- Top or bottom member of the insulating mouth of a 1400 °C furnace. The clear mouth is 440 wide and 400 high; 120 rails a year.
- Datum: the rail's face toward the mouth, and its end toward the chamber.
- Two uprights meet it at 45° at the mouth's corners.
- Chamber end: it enters a recess in the lining, 600 x 500 and 20 deep, centred on the mouth. A felt gasket, 4 thick when squeezed, lies round the recess.
- Front: a steel plate 6.35 thick, its rear face 75.65 from the chamber end, has an opening of 552 x 534. The steel must be shielded from the chamber.
- The inner door closes against the mouth's front, 88 from the chamber end, with a flat fibre land 519 high. Its square-cornered plug is 434 high at that plane and enters 18, tapering at 41°.
- The lower rail stands on the vessel's floor, 113.5 below the mouth.

At 1400 °C the mouth has to insulate as well as survive, so it is fibre board of the 1600 °C grade, routed to section. The plug's corners are square. A cutter would leave round ones in a single slab, so the mouth is four mitred bars cemented together.

- **Section 113.5 x 88:** the height reaches from the vessel's floor to the mouth; the depth from the chamber to the door's seat.
- **Spigot:** 49 thick and 24 long. It passes the 4 mm gasket and enters the recess by 20, with 1 of play. The step blocks a straight path for radiation.
- **Collar:** 66 thick, it passes the steel plate with 1 of gap. The plate lies in a rebate 12.35 deep, with fibre behind its edge.
- **Bevel:** 19 high over 23 of depth. The plug enters with 2 of clearance above and below, so the door seats on the flat front, where 40 of fibre overlaps.

The model, in FreeCAD:

```python
"""Mouth rail."""

import FreeCAD as App
import Part
from FreeCAD import Vector

SHEET = 1.52
WALL = 6.35
CHAMBER_W, CHAMBER_H = 500, 400
CHAMBER_Y = (85, 560)
BOARD = 50
LAP = 20
LAP_PLAY = 1
GASKET_T = 4
HEARTH = (400, 465, 12)
MOUTH_W, MOUTH_FLARE, MOUTH_BEVEL = 440, 19, 23
COLLAR = (550, 532)
COLLAR_Y = -3
MOUTH_BAR, MOUTH_DEEP = 2 * BOARD + HEARTH[2] + SHEET, CHAMBER_Y[0] - COLLAR_Y
HOT_W = CHAMBER_W + 2 * BOARD
MOUTH_SPIGOT = (HOT_W - 2 * LAP_PLAY, CHAMBER_H + 2 * (BOARD - LAP_PLAY))
VESSEL_Y = 3
MOUTH_REBATE = VESSEL_Y + WALL - COLLAR_Y  # the front plate lies in it
MOUTH_SECTION = ((0, 0), (MOUTH_BAR, 0), (MOUTH_BAR, MOUTH_DEEP), (MOUTH_FLARE, MOUTH_DEEP), (0, MOUTH_DEEP - MOUTH_BEVEL))


def prism(points, direction):
    """A closed polygon extruded along a vector."""
    return Part.Face(Part.makePolygon(points + points[:1])).extrude(direction)


def mouth_bar(clear, collar, collar_l, spigot, spigot_l):
    """A mitred bar of the mouth along x, with its hot face on y = 0 and its back on z = 0; the collar is what stands through the front plate."""
    half = clear / 2 + MOUTH_BAR
    bar = prism([Vector(-half, y, z) for y, z in MOUTH_SECTION], Vector(2 * half, 0, 0))

    # rebate
    z = MOUTH_DEEP - MOUTH_REBATE
    rebate = Part.makeBox(2 * half, 2 * MOUTH_BAR, MOUTH_REBATE, Vector(-half, -MOUTH_BAR, z))
    rebate = rebate.cut(Part.makeBox(collar_l, 2 * collar, MOUTH_REBATE, Vector(-collar_l / 2, -collar, z)))
    bar = bar.cut(rebate)

    # the spigot that enters the lining
    depth = LAP + GASKET_T
    step = Part.makeBox(2 * half, 2 * MOUTH_BAR, depth, Vector(-half, -MOUTH_BAR, 0))
    step = step.cut(Part.makeBox(spigot_l, 2 * spigot, depth, Vector(-spigot_l / 2, -spigot, 0)))
    bar = bar.cut(step)

    # four cemented bars keep the mouth's corners square
    mitre = prism(
        [Vector(-clear / 2, 0, 0), Vector(clear / 2, 0, 0), Vector(half, MOUTH_BAR, 0), Vector(-half, MOUTH_BAR, 0)],
        Vector(0, 0, MOUTH_DEEP),
    )
    return bar.common(mitre).removeSplitter()


MOUTH_RAIL = (MOUTH_W, (COLLAR[1] - CHAMBER_H) / 2, COLLAR[0], (MOUTH_SPIGOT[1] - CHAMBER_H) / 2, MOUTH_SPIGOT[0])

result = mouth_bar(*MOUTH_RAIL)
Part.show(result)
```
